At the tip of a horizontal arm, this part holds the fixed carriage of a vertical axis. 200 a year.

Heights are from the arm's top face, x from its centre line.
- Behind it, a bracket on the arm: M6 threads at x ±22, height 8, and at x ±43, heights 41 and 81; 5 mm dowels at x ±45, height 8, standing 8 mm out.
- Under the bracket, the arm's own end, 0.5 mm behind the part: 136 mm wide down to 50 mm below the arm's top, then 108 mm wide down to 75 mm.
- In front, the carriage: M5 threads 12 mm deep at x ±61, heights ±65; 5 mm dowels at x ±61, height 12, standing 8 mm out.
- Between the carriage's two rows of screws the axis's cover slides up and down, 3.5 mm in front of the part. Two of its screws, at x ±10, have heads 2.7 mm high; with the axis at its lowest they stand before the part's top edge, 0.8 mm away.
- The carriage hides the part's front once fitted, so its screws must go in from behind.
- On one side hangs a moving cable conduit, whose near side is 79 mm from the centre line.
- Load: up to 3,000 N up or down, 40 mm in front of the carriage's seat.
- The vertical axis must hang plumb without measuring. Keep it light.

The carriage's screws are 130 mm apart in height, half of them below the arm's top, so the plate has to reach well past the bracket. It runs from 96 mm above that face to 74 mm below: 170 high, 140 wide, 12 thick. Its side stays 9 mm from the conduit.

The six M6 screws to the bracket go in from the front with sunk heads, because the carriage then lies over that face and the axis's cover slides past it. The four M5 go in from behind, also sunk.

The stop load tips the carriage with 3,000 x 0.04 = 120 N·m, 460 N on each M5. The lower pair bends the hanging part with 920 N x 65 mm on a section of 140 x 12 mm: 18 MPa.

Two dowel pairs, each in a reamed hole and a slot 0.02 mm over size, set the axis plumb sideways; fore and aft the flat joint faces do it. Milled 6061-T6 keeps the plate light at the end of the arm, and it is anodised.

CAD program (FreeCAD, mm):

```python
"""Tip plate. The origin lies on its back, level with the arm's top face; y points up, and the face at z = 12 is the front, which takes the carriage."""

import FreeCAD as App
import Part
from FreeCAD import Vector

CLEARANCE = {3: 3.4, 4: 4.5, 5: 5.5, 6: 6.6}
COUNTERBORE = {4: (8, 4.5), 5: (10, 5.5), 6: (11, 6.5)}  # across, deep
DOWEL_D = 5
DOWEL_SLIP = 0.02
DOWEL_FLOAT = 1
PLATE_W = 140
FLOOR_T = 16
TIP_H = 170
RIB_H = 80
TIP_T = 12
RIB_X = 43
RIB_TIP_SCREWS = (25, 65)
FLOOR_TIP_SCREWS = (-22, 22)
FLOOR_TIP_DOWELS = (-45, 45)  # they set the vertical axis plumb

# the places of the carriage's screws and dowels, s running down
EAR_U = 61
EAR_S = (-65, 65)
EAR_DOWEL = (61, -12)  # u, s

TIP_TOP = FLOOR_T + RIB_H  # above the arm's top face, which is level with the middle of the carriage's screws
PLUS_Z = Vector(0, 0, 1)
MINUS_Z = Vector(0, 0, -1)


def pairs(u, stations):
    """Places to both sides of the centre line, at each station."""
    return [(side * u, s) for s in stations for side in (-1, 1)]


def slip_hole(d, depth, place):
    """The hole that takes the first dowel of a pair."""
    return Part.makeCylinder((d + DOWEL_SLIP) / 2, depth, place, MINUS_Z)


def slip_slot(d, depth, place):
    """The slot that takes the second; it lies along x."""
    r = (d + DOWEL_SLIP) / 2
    a = place + Vector(-DOWEL_FLOAT, -r, 0)
    b = place + Vector(DOWEL_FLOAT, -r, 0)
    c = place + Vector(DOWEL_FLOAT, r, 0)
    e = place + Vector(-DOWEL_FLOAT, r, 0)
    outline = Part.Wire([
        Part.LineSegment(a, b).toShape(),
        Part.Arc(b, place + Vector(DOWEL_FLOAT + r, 0, 0), c).toShape(),
        Part.LineSegment(c, e).toShape(),
        Part.Arc(e, place + Vector(-DOWEL_FLOAT - r, 0, 0), a).toShape(),
    ])
    return Part.Face(outline).extrude(Vector(0, 0, -depth))


def screw_hole(d, depth, place, way):
    """A counterbored clearance hole for a socket cap screw, sunk that way from its place."""
    across, deep = COUNTERBORE[d]
    head = Part.makeCylinder(across / 2, deep, place, way)
    return head.fuse(Part.makeCylinder(CLEARANCE[d] / 2, depth, place, way))


WIDE_EAR_DOWELS = [(u, -s) for u, s in pairs(EAR_DOWEL[0], EAR_DOWEL[1:])]
TIP_DOWELS = [[(x, FLOOR_T / 2) for x in FLOOR_TIP_DOWELS], WIDE_EAR_DOWELS]
TIP_SCREWS = pairs(RIB_X, [FLOOR_T + h for h in RIB_TIP_SCREWS]) + [(x, FLOOR_T / 2) for x in FLOOR_TIP_SCREWS]
TIP_Z_SCREWS = pairs(EAR_U, EAR_S)

plate = Part.makeBox(PLATE_W, TIP_H, TIP_T, Vector(-PLATE_W / 2, TIP_TOP - TIP_H, 0))

holes = [screw_hole(6, TIP_T, Vector(x, y, TIP_T), MINUS_Z) for x, y in TIP_SCREWS]
for hole, slot in TIP_DOWELS:
    holes.append(slip_hole(DOWEL_D, TIP_T, Vector(*hole, TIP_T)))
    holes.append(slip_slot(DOWEL_D, TIP_T, Vector(*slot, TIP_T)))
holes += [screw_hole(5, TIP_T, Vector(x, y, 0), PLUS_Z) for x, y in TIP_Z_SCREWS]

result = plate.cut(holes)
Part.show(result)
```
